At each end of a carrier a flat face closes the body and holds the safety scanner and a beacon. It stands from 100 mm above the floor to 788 mm, under the deck's rim. On each side a 12 mm corner plate leaves at 45°, its outer face meeting the nose's outer face 450 mm from the centre line; that seam is welded from outside. The body's two spine webs, 25 mm thick, are welded to the back of the face 100 to 125 mm either side of the centre line. The scanner comes on a backing plate with four M6 screws, 107 mm either side at 130 and 230 mm height. Two screw heads, 10 mm wide and 6 mm high, stand out behind that plate 40 mm either side at 211 mm, and the scanner's plug needs a 24 mm way between them. The beacon has an M20 × 1.5 stem at 375 mm. The face carries none of the payload, sees rain, and is needed 24 times a year.

S235 plate of 12 mm matches the corner plates and is thick enough to thread, so the scanner and beacon need no nuts inside a closed nose. It is laser-cut, then drilled and tapped.

The width is 890 mm rather than 900. Cut square at 445 mm from the centre line, the plate meets the corner plates only at their inner edges. That leaves an open 45° vee on the outside for the weld, with no bevel to machine.

Four M6 threads take the backing plate. The spine webs close them from behind, so they are tapped before the face is welded on, and a screw may enter them by 12 mm at most. Two plain 14 mm holes swallow the screw heads behind it, so the plate lies flat and the scanner can come off without being unscrewed from it. A 24 mm hole passes the plug, and an M20 thread takes the beacon.

The model, in build123d:

```python
"""Nose, drawn lying down: x runs from the centre line, y is the height over the floor, and the outer face looks up."""

import math
from build123d import *

WIDTH = 1700
DECK_Z = 800
SKIRT_Z = 100
CHAMFER = 400
SKIN = 12
SIDE_X = WIDTH / 2
NOSE_SEAM = SKIN * math.tan(math.radians(22.5))  # face and corners meet at their inner edges, which leaves a vee for the weld
BEACON_Z = 375
HOOD_SCREWS = [(x * 107, z) for x in (-1, 1) for z in (130, 230)]
SCANNER_SCREWS = [(-40, 211), (40, 211)]
SCANNER_PLUG_D = 24


def level(z):
    return Plane.XY.offset(z)


def holes(face, spots, d, depth):
    add([face * Pos(x, y, -depth) * Solid.make_cylinder(d / 2, depth) for x, y in spots], mode=Mode.SUBTRACT)


def block(x0, x1, y0, y1, z0, z1, mode=Mode.ADD):
    with Locations((x0, y0, z0)):
        Box(x1 - x0, y1 - y0, z1 - z0, align=Align.MIN, mode=mode)


SCANNER_PLUG, HEAD_ROOM = (0, SCANNER_SCREWS[0][1]), 14

with BuildPart() as nose:
    half = SIDE_X - CHAMFER - NOSE_SEAM
    block(-half, half, SKIRT_Z, DECK_Z - SKIN, 0, SKIN)
    holes(level(SKIN), HOOD_SCREWS, 6, SKIN)
    holes(level(SKIN), SCANNER_SCREWS, HEAD_ROOM, SKIN)
    holes(level(SKIN), [SCANNER_PLUG], SCANNER_PLUG_D, SKIN)
    holes(level(SKIN), [(0, BEACON_Z)], 20, SKIN)

result = nose.part
```
